- One of two upright sides of an underwater vehicle's frame; everything else hangs between or on them.
- Datum: x aft from the vehicle's middle, z up from the plate's underside, in mm.
- Cross members meet the inner face, M8 screws: (−275, 13), (315, 13), (−290, 328), (30, 328), (315, 328), (454, 338).
- Deck brackets, M6: z 148 and 178 at x −474, −320, 30, 315, 461.
- Housing cradles, M6: z 68 at x −188, −142, 75, 121. Stern rod, M6: (461, 65).
- Skid outside, M6: z 13 at x −428, −105, 150, 424.
- Zinc anodes inside, M6: z 69 at x −292, 30, 315; they need metal contact.
- A float starts at z 396.
- Worst load: 3.6 kN up or down at (454, 338).
- Thruster water passes sideways, and hands reach in. Sea water.
- Four a year.

The plate has to join some thirty screw places in one plane and still let water and hands through. That suits laser cutting from 6 mm 5052-H32, which stands sea water well; it is then anodised and painted.

Material stays where the screws are. Upright posts about 31 mm wide run through the bracket holes, and level rails of 25 and 28 mm run through the cradle and beam holes. Most of the rest is cut away as windows with corners of 12 or 20 mm radius. The outline is 976 × 393 mm, which leaves 3 mm under the float.

At the worst screw, 3,600 N on 8 × 6 mm gives 75 MPa of bearing pressure, well below the alloy's yield of about 190.

Most holes are plain clearance holes. Those for skid and anodes are tapped M6 right through, and their bare threads join the anodes to the plate. Edges are broken by 0.3 mm for the hands.

The model, in build123d:

```python
"""Side plate, drawn lying flat: x runs aft, y is the height that the brief calls z, and the thickness runs along z."""

import math
from build123d import *

PORT = 11.11  # 7/16-20 UNF, the thread of underwater connectors and plugs
PITCH = {3: 0.5, 4: 0.7, 5: 0.8, 6: 1, 8: 1.25, 10: 2, PORT: 1.27}
TAP_DRILL = {3: 2.5, 4: 3.3, 5: 4.2, 6: 5, 8: 6.8, 10: 8, PORT: 9.9}
CLEAR = {3: 3.4, 4: 4.5, 5: 5.5, 6: 6.6, 8: 9}
PLATE_T = 6
PLATE_H, STERN_X, FOOT_X, CORNER_R = 393, 475, -440, 60
RAKE = math.tan(math.radians(17))
POST_W, WINDOW_R = 31, 20
BOW_POST_X, MID_X, AFT_X, END_X = -325, 30, 315, 461  # the bow post is raked and measured at the upper bracket screw
LOW_SLOT, LOW_WINDOW, HIGH_WINDOW, HIGH_SLOT = (26, 57), (82, 183), (212, 312), (340, 365)
SKID_SCREWS = (-428, -105, 150, 424)
BAR_H = 20
KEEL_Z = 13
BEAM_Z = 328
KEEL_X, BEAM_X = (-275, AFT_X), (-290, AFT_X)
TRANSOM_X = 454
TRANSOM_H = 40
SPARE_HOLE_Z = 299  # in the end post
ROD_Z = 65
BRACKET_X, BRACKET_Z = (-474, -320, MID_X, AFT_X, END_X), (178, 148)
ANODE_Z = 69
ANODE_X = (-292, MID_X, AFT_X)
CRADLE_X = (-165, 98)
CRADLE_SCREW = 23
CRADLE_Z = 68
Z = Vector(0, 0, 1)
UP_FROM, DOWN_FROM = (Align.CENTER, Align.CENTER, Align.MIN), (Align.CENTER, Align.CENTER, Align.MAX)


def outline(corners, plane=Plane.XY):
    """A sketch through corners (x, y) or (x, y, edge)."""
    spots, ends = [Vector(c[0], c[1]) for c in corners], []
    for k, (corner, spot) in enumerate(zip(corners, spots)):
        edge = corner[2] if len(corner) > 2 else 0
        back, on = (spots[k - 1] - spot).normalized(), (spots[(k + 1) % len(spots)] - spot).normalized()
        half = math.radians(back.get_angle(on)) / 2
        setback = edge / math.tan(half) if edge > 0 else -edge
        crest = spot + (back + on).normalized() * (edge / math.sin(half) - edge) if edge > 0 else None
        ends.append((spot + back * setback, crest, spot + on * setback))
    with BuildSketch(plane) as sketch:
        with BuildLine():
            for k, (first, crest, last) in enumerate(ends):
                if (first - ends[k - 1][2]).length > 1e-6:
                    Line(ends[k - 1][2], first)
                if crest is not None:
                    ThreePointArc(first, crest, last)
                elif (last - first).length > 1e-6:
                    Line(first, last)
        make_face()
    return sketch.sketch


def drill(places, d, depth, point=False):
    with Locations(*places):
        Cylinder(d / 2, depth, align=DOWN_FROM, mode=Mode.SUBTRACT)
    if point:
        with Locations(*[p * Pos(0, 0, -depth) * Rot(180, 0, 0) for p in places]):
            Cone(d / 2, 0, d / 2 / math.tan(math.radians(59)), align=UP_FROM, mode=Mode.SUBTRACT)


def tap(places, m, depth, through=False):
    drill(places, m, depth)
    if not through:
        drill(places, TAP_DRILL[m], depth + 2 * PITCH[m], point=True)


def flat(spots, z):
    return [Pos(*spot, z) for spot in spots]


def nose_x(z):
    return FOOT_X - RAKE * z


def bow_post_x(z, side):
    return BOW_POST_X - RAKE * (z - BRACKET_Z[0]) + side * POST_W / 2


CRADLE_SCREWS = [(x + s * CRADLE_SCREW, CRADLE_Z) for x in CRADLE_X for s in (-1, 1)]
BRACKET_SCREWS = [(x, z) for x in BRACKET_X for z in BRACKET_Z]
FIN_TOP = BEAM_Z - BAR_H / 2
TRANSOM_Z = FIN_TOP + TRANSOM_H / 2
BEAM_SCREWS = [*((x, BEAM_Z) for x in (*BEAM_X, MID_X)), (TRANSOM_X, TRANSOM_Z)]
BAR_SCREWS = [*((x, KEEL_Z) for x in KEEL_X), *BEAM_SCREWS]

half, shoulder = POST_W / 2, HIGH_WINDOW[0]
edges = {"nose": lambda z: nose_x(z) + POST_W, "bow-": lambda z: bow_post_x(z, -1), "bow+": lambda z: bow_post_x(z, 1), "mid-": lambda z: MID_X - half,
         "mid+": lambda z: MID_X + half, "aft-": lambda z: AFT_X - half, "aft+": lambda z: AFT_X + half, "end": lambda z: END_X - half}
bays = [("nose", "bow-"), ("bow+", "mid-"), ("mid+", "aft-"), ("aft+", "end")]
rows = [(LOW_SLOT, bays, 12), (LOW_WINDOW, bays[:3], WINDOW_R), (HIGH_WINDOW, bays[1:3], WINDOW_R), ((LOW_WINDOW[0], HIGH_WINDOW[1]), bays[3:], WINDOW_R), (HIGH_SLOT, bays[1:], 12)]
with BuildPart() as plate:
    extrude(outline([(FOOT_X, 0, 20), (STERN_X, 0, CORNER_R), (STERN_X, PLATE_H, CORNER_R), (bow_post_x(PLATE_H, -1), PLATE_H, 40),
                     (bow_post_x(shoulder, -1), shoulder, 12), (nose_x(shoulder), shoulder, 12)]), PLATE_T, Z)
    for (low, high), row, r in rows:
        for front, back in row:
            extrude(outline([(edges[front](low), low, r), (edges[back](low), low, r), (edges[back](high), high, r), (edges[front](high), high, r)]), PLATE_T, Z, mode=Mode.SUBTRACT)
    drill(flat(BAR_SCREWS, PLATE_T), CLEAR[8], PLATE_T)
    drill(flat([*BRACKET_SCREWS, *CRADLE_SCREWS, (END_X, ROD_Z), (END_X, SPARE_HOLE_Z)], PLATE_T), CLEAR[6], PLATE_T)
    tap(flat([*((x, KEEL_Z) for x in SKID_SCREWS), *((x, ANODE_Z) for x in ANODE_X)], PLATE_T), 6, PLATE_T, through=True)  # the bare threads join the anodes to the plate

result = plate.part
```
